A desktop robot arm has a hollow base, open below: a drum of 43.5 radius with a 50 mm wide box reaching 95 behind its axis, walls 2 thick. This part closes it, stands on the bench and carries the 1.6 mm controller board. From the drum's axis, x forward, the board's M3 screws are at (-42, 4.5), (-23.5, ±26) and (13.2, ±31.6), and its soldered pins need 2.5 mm below. The board is 39 in radius in the drum, cut off at x = 20, and 44 wide in the box, back to x = -81.8. Three M3 screws hold the part to the base at (-88, 0) and (27, ±25), and four M4 bench screws pass through at (-88, ±7) and (32, ±18). Plugs enter the board from the box's left side, between x = -79 and -35. The arm's turning cheeks hang 5 mm below the base's lower edge and must not touch the bench. It's for indoor use, 50 a year.

The cheeks set the height. They hang 5 mm below the base, so a cover 8 high keeps them 3 off the bench. It is a PETG tray with a 2 mm floor and 2 mm walls, printed flat on its floor without supports.

The board rests 5 above the bench on five 8 mm pillars with M3 inserts, which leaves 3 mm for its pins. Two plain pillars hold up its rear end, which has no screws. Solid bosses at the walls take the clamping of the bench screws, so the thin floor isn't bent. The M3 screws are countersunk, because a head would stand on the bench. Three short lips reach 2 mm up into the drum with 0.15 clearance and centre the cover while the screws go in. The wall is notched where the board's plugs come out.

The model, in CadQuery:

```python
"""Base cover. Closes the base and carries the board"""

import cadquery as cq

LEAD_IN = 0.4
PRINT_PLAY = 0.3  # where a print slips over its mate
M3_CLEAR = 3.4
M3_INSERT_D = 4
M4_CLEAR = 4.5
COVER_H, COVER_FLOOR = 8, 2  # keeps the cheeks 3 above the table
BASE_R = 43.5
BOX_L = 95
BOX_W = 50
WALL = 2
BOSSES, BOSS_T, BOSS_R = [(BOX_L, 180, 25), (BASE_R, -36, 20), (BASE_R, 36, 20)], 12.5, 5.5  # on the wall: distance, angle, width
COVER_SCREWS = [(-88, 0), (27, -25), (27, 25)]
TABLE_SCREWS = [(x, side * y) for x, y in ((-88, 7), (32, 18)) for side in (-1, 1)]  # 4 x M4, through the cover into the base
LIP_H, LIP_SPAN, LIP_ANGLES = 2, 20, (0, 120, 240)
SINK_D = 7
BOARD_Z, BOARD_T, PILLAR_D = 5, 1.6, 8
BOARD_SCREWS = [(-42, 4.5), (-23.5, -26), (-23.5, 26), (13.2, -31.6), (13.2, 31.6)]
BOARD_RESTS = [(-71.8, -12), (-71.8, 12)]
PORTS = {"USB": -71.8, "supply": -55.9, "stop": -42.4}
PORT_MARGIN, PORT_TOP = 7.5, 19  # of their opening in the box's left wall


def keyhole(z, inset=0):
    """The base in plan, as high as the cover."""
    return (
        cq.Workplane("XY", origin=(0, 0, z))
        .circle(BASE_R - inset)
        .extrude(COVER_H)
        .moveTo(-(BOX_L - inset) / 2, 0)
        .rect(BOX_L - inset, BOX_W - 2 * inset)
        .extrude(COVER_H)
    )


def bosses():
    """They take the screws of cover and table."""
    blocks = cq.Workplane("XY")
    for distance, angle, width in BOSSES:
        blocks = blocks.union(
            cq.Workplane("XY")
            .box(2 * BOSS_T, width, COVER_H, centered=(True, True, False))
            .edges("|Z")
            .fillet(BOSS_R)
            .translate((distance, 0, 0))
            .rotate((0, 0, 0), (0, 0, 1), angle)
        )
    return blocks.intersect(keyhole(0, WALL / 2))


def ports():
    """One opening in the box's left wall for the plugs of USB, supply and stop button."""
    return (
        cq.Workplane("XZ")
        .workplane(offset=-BASE_R)
        .moveTo(PORTS["USB"] - PORT_MARGIN, BOARD_Z + BOARD_T)
        .rect(PORTS["stop"] - PORTS["USB"] + 2 * PORT_MARGIN, PORT_TOP - BOARD_Z - BOARD_T, centered=False)
        .extrude(BASE_R)
    )


lip_r = BASE_R - WALL - PRINT_PLAY / 2
cover = keyhole(0).cut(keyhole(COVER_FLOOR, WALL))

# three lips centre the cover in the round wall
lip = (
    cq.Workplane("XZ")
    .polyline([
        (lip_r - WALL, COVER_FLOOR), (BASE_R - WALL / 2, COVER_FLOOR), (BASE_R - WALL / 2, COVER_H), (lip_r, COVER_H),
        (lip_r, COVER_H + LIP_H - LEAD_IN), (lip_r - LEAD_IN, COVER_H + LIP_H), (lip_r - WALL, COVER_H + LIP_H),
    ])
    .close()
    .revolve(LIP_SPAN, (0, 0, 0), (0, 1, 0))
)
for angle in LIP_ANGLES:
    cover = cover.union(lip.rotate((0, 0, 0), (0, 0, 1), angle - LIP_SPAN / 2))

# pillars for the table's screws, the base and the board
pillars = cq.Workplane("XY").pushPoints(BOARD_SCREWS + BOARD_RESTS).circle(PILLAR_D / 2).extrude(BOARD_Z)
inserts = cq.Workplane("XY").pushPoints(BOARD_SCREWS).circle(M3_INSERT_D / 2).extrude(BOARD_Z)
cover = (
    cover.union(bosses())
    .union(pillars)
    .faces("<Z")
    .workplane(origin=(0, 0, 0))
    .pushPoints(TABLE_SCREWS)
    .hole(M4_CLEAR)
    .pushPoints(COVER_SCREWS)
    .cskHole(M3_CLEAR, SINK_D, 90)
    .cut(inserts)
    .cut(ports())
)

result = cover
```
